- Covers the right-hand side (-x) of a rotor boom where it hangs under a drone's wing. Two per aircraft, one on each boom, 400 a year.
- Datum: the boom's axis, with y aft and z up.
- Wing: leading edge at y -89, 26 mm above the axis; trailing edge near y 171, 16 mm above.
- Two hangers, 39 mm wide, with M2.5 threads in their sides at x -19.5, z 6 and y -26.8 and 85.7.
- Collars, 39 mm across, begin at y -99 and y 184 and must turn freely. Between them and the hangers the boom's couplings are 28 mm across.
- The opposite side is covered by a separate piece that meets this one at x 0.
- A blend, 28 mm across, is bonded to the wing's upper skin and stays there. It ends at y 174.4, 0.4 mm ahead of where the two halves close over the boom.
- Only air loads, a few newtons. It must come off downward for service, with the wing in place.

The cover carries almost nothing but has an awkward shape: round along the boom, flared into the wing's leading edge, and cut to the wing's underside. Resin printing makes that in one piece, with a clean surface for paint. A forming tool could not give the screw bosses inside.

The body has a 25 mm radius, which clears the hangers, and narrows to 19 mm at both ends to meet the collars' outline with 1 mm of gap. The wall is 1.2 mm, and 3 mm across both ends; the flare is solid, about 11 mm thick at its fullest. A 0.4 mm gap to the wing absorbs small errors in the boom's position.

Nothing hooks over the wing ahead of its trailing edge, so the half moves sideways and then down. Two bosses, 8 mm across, reach in to the hangers. Each leaves 3.5 mm of resin under a sunk M2.5 head, so the screws clamp against metal and don't bend the thin wall.

CAD program (FreeCAD, mm):

```python
"""Boom fairing right."""

import math
import FreeCAD as App
import Part
from FreeCAD import Vector

WING_FOIL = (0.126, 0.036)
STATIONS = (0, 0.005, 0.02, 0.05, 0.1, 0.17, 0.26, 0.37, 0.5, 0.65, 0.82, 1)
EDGE = 1.3
SKIRT, SEAM_DRAFT = 3, 0.025  # how far the flare's sections run on past x 0; the slope of their top and bottom beside it
WING_ROOT = (120, -89, 386.5)
INCIDENCE, DIHEDRAL = 2.3, 1
ROOT_CHORD, JOINT_CHORD, PANEL = 293, 231, 784
INNER_TAPER = (ROOT_CHORD - JOINT_CHORD) / PANEL
SPAR_AT = (70, 7.5)
DRAG_SPAR_AT = (170, 5.5)
BOOM_X = 537
BOOM_Z = 367.5
JOINT_Y = (-121, 206)
FAIRING_R, FAIRING_END, FAIRING_WALL = 25, 19, 1.2
FAIRING_FLARE = ((-97.7, 18.6, -18, 18.6, 0, 2, 2), (-93, 20.6, -18, 21.8, 4, 2.2, 2), (-89, 24, -18, 26, 13, 2.8, 1.8), (-81, 28, -18, 29, 20, 3, 1.5), (-68, 24, -18, 28, 17, 2.6, 1.6),
                 (-55, 19, -18, 22, 6, 2, 2))  # blends the fairing into the leading edge; rows: y, half width, bottom, top, widest line, fullness above and below
FAIRING_SCREWS, FAIRING_SCREW_Z, FAIRING_BOSS = (-8, 4.6), 6, (8, 3.5)  # each half is screwed to the side of both hangers, that far from their middles
HANGER_WIDTH = 39
COLLAR_FROM = -22
COUPLING_NECK = 28

X_AXIS, Y_AXIS = Vector(1, 0, 0), Vector(0, 1, 0)


def sin(degrees):
    return math.sin(math.radians(degrees))


def cos(degrees):
    return math.cos(math.radians(degrees))


def halve(short, low, high):
    """The value between low and high at which short(value) stops being true."""
    for _ in range(18):
        low, high = ((low + high) / 2, high) if short((low + high) / 2) else (low, (low + high) / 2)
    return high


def girth(row, angle):
    """A point of a lofted body's section: angle is 0 on top, 90 at the widest line, 180 underneath."""
    y, half, bottom, top, widest, above, below = row
    height, full = (top - widest, above) if angle <= 90 else (widest - bottom, below)
    reach = (abs(sin(angle)) ** full + abs(cos(angle)) ** full) ** (-1 / full)
    x = half * sin(angle) * reach
    return Vector(x, y, widest + height * cos(angle) * reach - SEAM_DRAFT * abs(x) * cos(angle) ** 9)


def spline(points, parameters):
    curve = Part.BSplineCurve()
    curve.interpolate(Points=points, Parameters=parameters)
    return curve.toShape()


def flank_points(row, foil, side, wall=0):
    """One side of an aerofoil from nose to tail, wall inside it. Row: x, front, rear."""
    x, front, rear = row

    def point(f):
        chord, naca = rear - front, 0.2969 * f ** 0.5 - 0.126 * f - 0.3516 * f ** 2 + 0.2843 * f ** 3 - 0.1036 * f ** 4
        return Vector(x, front + f * chord, chord * (5 * foil[0] * naca + side * foil[1] * f * (1 - f) * (5 - 2 * f)) + EDGE * f)

    def inside(f):
        inward = (point(f + 1e-5) - point(f)).cross(X_AXIS).normalize()
        return point(f) + inward * wall

    points = [Vector(x, front + wall, 0)]
    for f in STATIONS[1:]:
        y = points[0].y + f * (rear - wall - points[0].y)
        p = inside(halve(lambda g: inside(g).y < y, 0, 1)) if wall else point(f)
        points.append(Vector(x, y, side * max(p.z, 2 * f ** 0.5 * (1 - f) + 0.15 * f)))
    return points


def flank(points):
    return spline(points, [float(f) ** 0.5 for f in STATIONS])


def aerofoil(row, foil, wall=0):
    """A closed section."""
    upper, lower = flank_points(row, foil, 1, wall), flank_points(row, foil, -1, wall)
    return Part.Wire([flank(upper), Part.LineSegment(upper[-1], lower[-1]).toShape(), flank(lower)])


def inner_row(x):
    return x, 0, ROOT_CHORD - INNER_TAPER * x


WING = App.Placement(Vector(*WING_ROOT), App.Rotation(Y_AXIS, -DIHEDRAL) * App.Rotation(X_AXIS, -INCIDENCE))
BOOM = App.Placement(Vector(BOOM_X, 0, BOOM_Z), App.Rotation(Y_AXIS, -DIHEDRAL))
BOOM_SPAN = BOOM_X - WING_ROOT[0]
HANGERS = [(BOOM.inverse() * WING).multVec(Vector(BOOM_SPAN, *at)) for at in (SPAR_AT, DRAG_SPAR_AT)]


def fairing_flare():
    sections = []
    for row in FAIRING_FLARE:
        points = [girth(row, angle) for angle in range(0, 181, 15)]
        edge = spline(points, [float(i) for i in range(13)])
        skirt = Part.makePolygon([points[-1], points[-1] - Vector(SKIRT, 0, 0), points[0] - Vector(SKIRT, 0, 0), points[0]])
        sections.append(Part.Wire([edge] + skirt.Edges))
    return Part.makeLoft(sections, True, False, False, 8)


def fairing_seats():
    """Where the screws' heads bear, on the left half."""
    return [Vector(HANGER_WIDTH / 2 + FAIRING_BOSS[1], at.y + FAIRING_SCREWS[k], FAIRING_SCREW_Z) for k, at in enumerate(HANGERS)]


def fairing_body(wall=0):
    front, rear = JOINT_Y[0] - COLLAR_FROM + 1 + 2.5 * wall, JOINT_Y[1] + COLLAR_FROM - 1 - 2.5 * wall
    radius, end = FAIRING_R - wall, FAIRING_END - wall
    side = [Vector(-radius, HANGERS[0].y - 20, 0), Vector(-radius, HANGERS[1].y + 14, 0)]

    def tangent_arc(start, y):
        """An arc that leaves the straight side smoothly and ends at y."""
        run = y - start.y
        chord = math.hypot(radius - end, run)
        sag = chord * (chord - abs(run)) / (2 * (radius - end))
        middle = Vector(sag - radius, start.y + math.copysign(chord / 2, run), 0)
        return Part.Arc(start, middle, Vector(-end, y, 0)).toShape()

    nose = tangent_arc(side[0], front)
    tail = tangent_arc(side[1], rear)
    ends = Part.makePolygon([Vector(-end, rear, 0), Vector(0, rear, 0), Vector(0, front, 0), Vector(-end, front, 0)])
    profile = Part.Wire([Part.LineSegment(*side).toShape(), tail] + ends.Edges + [nose])
    return Part.Face(profile).revolve(Vector(0, 0, 0), Y_AXIS, 360)


def wing_at_boom(reach, gap):
    """The wing to that far from the boom, in the boom's frame and without its taper, so that left and right take the same pieces."""
    section = Part.Face(aerofoil(inner_row(BOOM_SPAN - reach), WING_FOIL, -gap))
    return section.extrude(Vector(2 * reach + 2, 0, 0)).transformed((BOOM.inverse() * WING).toMatrix())


FAIRING_STEP = inner_row(BOOM_SPAN - 2 * FAIRING_R)[2]  # along the chord: from here the halves close above the trailing edge


def make_boom_fairing_left():
    fairing = fairing_body().fuse(fairing_flare())
    fairing = fairing.cut(fairing_body(FAIRING_WALL))
    boss_limit = fairing_body(FAIRING_WALL / 2)
    for seat in fairing_seats():
        boss = Part.makeCylinder(FAIRING_BOSS[0] / 2, 2 * FAIRING_BOSS[1], seat - Vector(FAIRING_BOSS[1], 0, 0), X_AXIS)
        fairing = fairing.fuse(boss.common(boss_limit))
    for seat in fairing_seats():
        fairing = fairing.cut(Part.makeCylinder(2.7, 4, seat, X_AXIS))
        depth = FAIRING_BOSS[1] + 1
        fairing = fairing.cut(Part.makeCylinder(2.9 / 2, depth, seat - Vector(depth, 0, 0), X_AXIS))
    fairing = fairing.cut(Part.makeCylinder(COUPLING_NECK / 2 + 0.1, 600, Vector(0, 300, 0), Vector(0, -1, 0)))
    fairing = fairing.common(Part.makeBox(49.95, 4000, 4000, Vector(0.05, -2000, -2000)))
    fairing = fairing.cut(wing_at_boom(FAIRING_R + 7, 0.4))
    above = Part.makeBox(4000, FAIRING_STEP, 50, Vector(-2000, 0, 0))
    fairing = fairing.cut(above.transformed((BOOM.inverse() * WING).toMatrix()))
    return fairing.removeSplitter()


shape = make_boom_fairing_left()

result = shape.mirror(Vector(0, 0, 0), X_AXIS)
Part.show(result)
```
